Base and sides of a 50 kg bench machine, carrying its equipment. Datum: left face, front face, bench (x, y, z in mm).

- Outer width 1,030; underside at z 10.
- Skin over front, top and rear: inside from y 1.5, z 210.8 to y 540, z 248.5, then level to y 668.5.
- Feet, M4: x 26 and 1,004, y 15 and 655.
- Two guide supports, M4: x 50 and 831, y 135, 261, 387, 513; each must shift 1.5 either way in x.
- Laser supply, M4, 60 x 170 about (908, 448); 24 V supply, M3, 78 apart in y about (912, 245); tank, M4, 100 apart in x about (105, 620); board, M3, 110 x 66 about (918, 112); earth studs, M4, (945, 585) and (945, 615); cable chain, M3, (17, 327) and (25, 327).
- Radiator inside the right wall: M4, 375 x 105 about y 250, z 106. It draws room air; warm air and drips leave below it.
- Work bay takes in air ahead of y 88.
- 1,200 a year.

Floor and both side walls are one sheet of 1.52 mm DC01 steel, laser cut and folded up twice. That leaves no seam where wall meets floor, and the skin's edges are the only outer seams to weld before the powder coat. The walls' upper edges are cut to the skin's inside line, so the skin locates on them.

The guide supports need side play, so their eight holes are slots 4.5 mm wide and 7.5 mm long, which gives M4 screws the 1.5 mm each way. Feet get 5.4 mm holes for pressed-in nuts, since a thread in 1.52 mm sheet would have only two turns.

Thirty slots of 112 x 8 mm in the right wall feed the radiator. Two rows of 22 slots in the floor below it and its hoses let out warm air and any leaked water. Another 36 slots lie at y 22 to 58, ahead of the beam's reach, for the work bay's air.

The model, in FreeCAD:

```python
"""Pan."""

import FreeCAD as App
import Part
from FreeCAD import Vector
from math import cos, radians, tan

W, D, H, FOOT = 1030, 670, 250, 10
T = 1.52
FLOOR = FOOT + T
SLOPE, KINK_Y, NOSE_R, REAR_R = 4, 540, 15, 5
NOSE_Z = H - KINK_Y * tan(radians(SLOPE))
MARGIN = 35
GAP = 1
LID_X0 = MARGIN + GAP
LID_X1 = 845
MID = (LID_X0 + LID_X1) / 2
CHAIN_FOOT = 17
Y_CHAIN_START = (21, 310)

X, Y, Z = Vector(1, 0, 0), Vector(0, 1, 0), Vector(0, 0, 1)


def both(x):
    """A place in the work bay and its mirror image, left one first."""
    return sorted([x, 2 * MID - x])


def grid(at, dx, dy=0):
    return [(at[0] + i * dx / 2, at[1] + j * dy / 2) for i in ((-1, 1) if dx else (0,)) for j in ((-1, 1) if dy else (0,))]


FEET = grid((W / 2, D / 2), W - 52, D - 30)
BOARD_AT = (918, 112)
BOARD = (120, 76)
BOARD_HOLES = grid(BOARD_AT, BOARD[0] - 10, BOARD[1] - 10)
SUPPLY_AT, HV_AT, EARTH_AT = (912, 245), (908, 448), [(945, 615), (945, 585)]
SUPPLY_HOLES, HV_HOLES = grid(SUPPLY_AT, 0, 78), grid(HV_AT, 60, 170)
RADIATOR_AT = (250, 106)
RADIATOR_HOLES = grid(RADIATOR_AT, 375, 105)
TANK_AT = (105, 620)
TANK_HOLES = grid(TANK_AT, 100)
BEARER_HOLES = [(x, y) for x in both(831) for y in range(135, 514, 126)]
CHAIN_FOOT_HOLES = grid((Y_CHAIN_START[0], Y_CHAIN_START[1] + CHAIN_FOOT), 8)


def edges_at(shape, *middles):
    """The edges that have their middle at one of the given points."""
    return [e for e in shape.Edges if any((e.CenterOfMass - m).Length < 0.01 for m in middles)]


def row(count, pitch=12):
    """Offsets of a row of places, centred on zero."""
    return [(i - (count - 1) / 2) * pitch for i in range(count)]


def slot(centre, length, width, along, normal):
    """A slot through the sheet, length measured over its round ends."""
    r = width / 2
    a, b = centre - along * (length / 2 - r), centre + along * (length / 2 - r)
    side = normal.cross(along) * r
    outline = [
        Part.LineSegment(a - side, b - side),
        Part.Arc(b - side, b + along * r, b + side),
        Part.LineSegment(b + side, a + side),
        Part.Arc(a + side, a - along * r, a - side),
    ]
    return Part.Face(Part.Wire([c.toShape() for c in outline])).extrude(normal * T)


def case_inside():
    nose_z, kink_y = NOSE_Z - T / cos(radians(SLOPE)) + T * tan(radians(SLOPE)), KINK_Y + T * tan(radians(SLOPE / 2))
    points = [(D - T, FOOT), (D - T, H - T), (kink_y, H - T), (T, nose_z), (T, FOOT)]
    outline = Part.makePolygon([Vector(0, y, z) for y, z in points + points[:1]])
    case = Part.Face(outline).extrude(Vector(W, 0, 0))
    case = case.makeFillet(NOSE_R - T, edges_at(case, Vector(W / 2, T, nose_z)))
    return case.makeFillet(REAR_R - T, edges_at(case, Vector(W / 2, D - T, H - T)))


# the bent sheet: floor and two sides, open at the front, rear and top
bay = Part.makeBox(W - 2 * T, D, H, Vector(T, 0, FLOOR))
bay = bay.makeFillet(T, edges_at(bay, Vector(T, D / 2, FLOOR), Vector(W - T, D / 2, FLOOR)))
pan = case_inside()
pan = pan.makeFillet(2 * T, edges_at(pan, Vector(0, D / 2, FOOT), Vector(W, D / 2, FOOT)))
pan = pan.cut(bay)

cuts = []
for d, points in [
    (5.4, FEET),
    (4.5, HV_HOLES + TANK_HOLES),
    (4.2, BOARD_HOLES),
    (4, EARTH_AT),
    (3.4, SUPPLY_HOLES + CHAIN_FOOT_HOLES),
]:
    cuts += [Part.makeCylinder(d / 2, T, Vector(x, y, FOOT), Z) for x, y in points]

cuts += [Part.makeCylinder(4.5 / 2, T, Vector(W - T, y, z), X) for y, z in RADIATOR_HOLES]

# the radiator draws room air in, which leaves at the rear and through the floor
for (y, z), count, length in [(RADIATOR_AT, 30, 112), ((600, 72), 9, 94)]:
    cuts += [slot(Vector(W - T, y + dy, z), length, 8, Z, X) for dy in row(count)]

# air inlets in front of the beam's reach
cuts += [slot(Vector(MID + dx, 40, FOOT), 36, 8, Y, Z) for dx in row(36)]

# outlets and drains under the radiator and its hoses
for x, y in grid((1000, D / 2), 0, 290):
    cuts += [slot(Vector(x, y + dy, FOOT), 36, 8, X, Z) for dy in row(22)]

# the bearers slide until the gantry runs free from end to end
cuts += [slot(Vector(x, y, FOOT), 3 + 4.5, 4.5, X, Z) for x, y in BEARER_HOLES]

result = pan.cut(cuts)
Part.show(result)
```
